Two parallel gear shafts in a robot's wrist each run in a 6304 ball bearing (20 x 52 x 15) whose outer ring slides in its seat and ends flush with the flat floor of the gear case. Mitre gears push each shaft outward with up to about 190 N, 470 at peak, and this part must keep the outer ring from moving out. A gear hub of 28 mm passes through it, and the gear's teeth begin 8 mm above the floor. Three M4 threads lie on a 62 mm circle round each bearing. Everything runs in grease, and 6,000 pieces a year are needed.

Height is what's scarce: 8 mm lie between floor and teeth, and an M4 cap head takes 4 of them. A flat 2 mm ring leaves 2 mm between the screw heads and the turning gear.

With its 41 mm hole it reaches 5.5 mm in over the edge of the outer ring, and keeps 6.5 mm away from the hub. The outside is 74 mm, which puts 6 mm between the centre of each 4.5 mm hole and the edge.

The load is small. At peak the ring brings 470 / 3 = 157 N to each of the three screws. Its edge is rounded, so it presses about 6 mm inside the screw circle, and the plate's rim bears on the floor 6 mm outside it. By this lever a screw can take up to twice the load, 314 N, where an M4 holds several thousand. The plate only spans the 6 mm from the ring to the screw circle. Plain DC01 sheet is strong enough. It is laser-cut, deburred, so that no burr ends up in the bearing, and blackened, as the grease protects it.

CAD program (build123d, mm):

```python
"""Bearing retainer."""

import math
from typing import NamedTuple
from build123d import *

ADD = Mode.ADD
CUT = Mode.SUBTRACT


def point(axis, level, u=0, v=0):
    return Vector({"X": (level, u, v), "Y": (u, level, v), "Z": (u, v, level)}[axis[-1]])


def sign(side):
    return -1 if side[0] == "-" else 1


def way(side):
    return point(side, sign(side))


def polar(radius, angle, centre=(0, 0)):
    return centre[0] + radius * math.cos(math.radians(angle)), centre[1] + radius * math.sin(math.radians(angle))


def along(side, level, centre=(0, 0), spin=0):
    """The place of a round piece whose z looks to that side."""
    return Plane(point(side, level, *centre), point(side, 0, *polar(1, spin)), way(side)).location


def ring(count, circle, start=0, centre=(0, 0)):
    return [polar(circle / 2, start + 360 * k / count, centre) for k in range(count)]


CLEAR = {3: 3.4, 4: 4.5, 5: 5.5, 6: 6.6, 8: 9, 10: 11, 12: 13.5, 16: 17.5, 20: 24}


class Plate(NamedTuple):
    """Flat sheet on z = 0 with holes (d, spots) and windows (corners)."""

    thick: float
    corners: list
    holes: list = ()
    windows: list = ()


RETAINER_SPOTS = ring(3, 62, 90)
RETAINER = Plate(2, [(0, 0, 37)], [(41, [(0, 0)]), (CLEAR[4], RETAINER_SPOTS)])


def outline(corners):
    """A sketch through corners (u, v) or (u, v, radius); one corner alone is a circle."""
    with BuildSketch(mode=Mode.PRIVATE) as sketch:
        if len(corners) == 1:
            with Locations(corners[0][:2]):
                Circle(corners[0][2])
        else:
            turn = sum(a[0] * b[1] - a[1] * b[0] for a, b in zip(corners, [*corners[1:], corners[0]]))
            Polygon(*[c[:2] for c in corners][:: 1 if turn > 0 else -1], align=None)
            for u, v, radius in (c for c in corners if len(c) > 2 and c[2]):
                fillet(sketch.vertices().sort_by_distance((u, v, 0))[0], radius)
    return sketch.sketch


def spin(corners, axis="Z", centre=(0, 0), mode=ADD):
    """Revolves corners (radius, level) about an axis."""
    with BuildPart(mode=Mode.PRIVATE) as body:
        revolve(Plane.XZ * outline(corners), Axis.Z)
    add(along("+" + axis[-1], 0, centre) * body.part, mode=mode)


def drill(*patterns):
    for holes in patterns:
        r, mouth = holes.drill / 2, holes.sunk if holes.spot else 1
        corners = [(0, -holes.depth - (0.36 * r if holes.drill <= 25 else 0)), (r, -holes.depth)]
        if holes.tap:
            corners += [(r, -holes.tap), (holes.d / 2, -holes.tap)]
        corners += [(holes.d / 2, 0), (holes.spot / 2, 0), (holes.spot / 2, mouth)] if holes.spot else [(holes.d / 2, mouth)]
        with BuildPart(mode=Mode.PRIVATE) as bit:
            spin([*corners, (0, mouth)])
        with Locations(*holes.places):
            add(bit.part, mode=CUT)


def flat_face(sheet):
    with BuildSketch(mode=Mode.PRIVATE) as face:
        add(outline(sheet.corners))
        for d, spots in sheet.holes:
            with Locations(*spots):
                Circle(d / 2, mode=CUT)
        for window in sheet.windows:
            add(outline(window), mode=CUT)
    return face.sketch


def plate(sheet, *holes):
    with BuildPart() as piece:
        extrude(flat_face(sheet), sheet.thick)
        drill(*holes)
    return piece.part


result = plate(RETAINER)
```
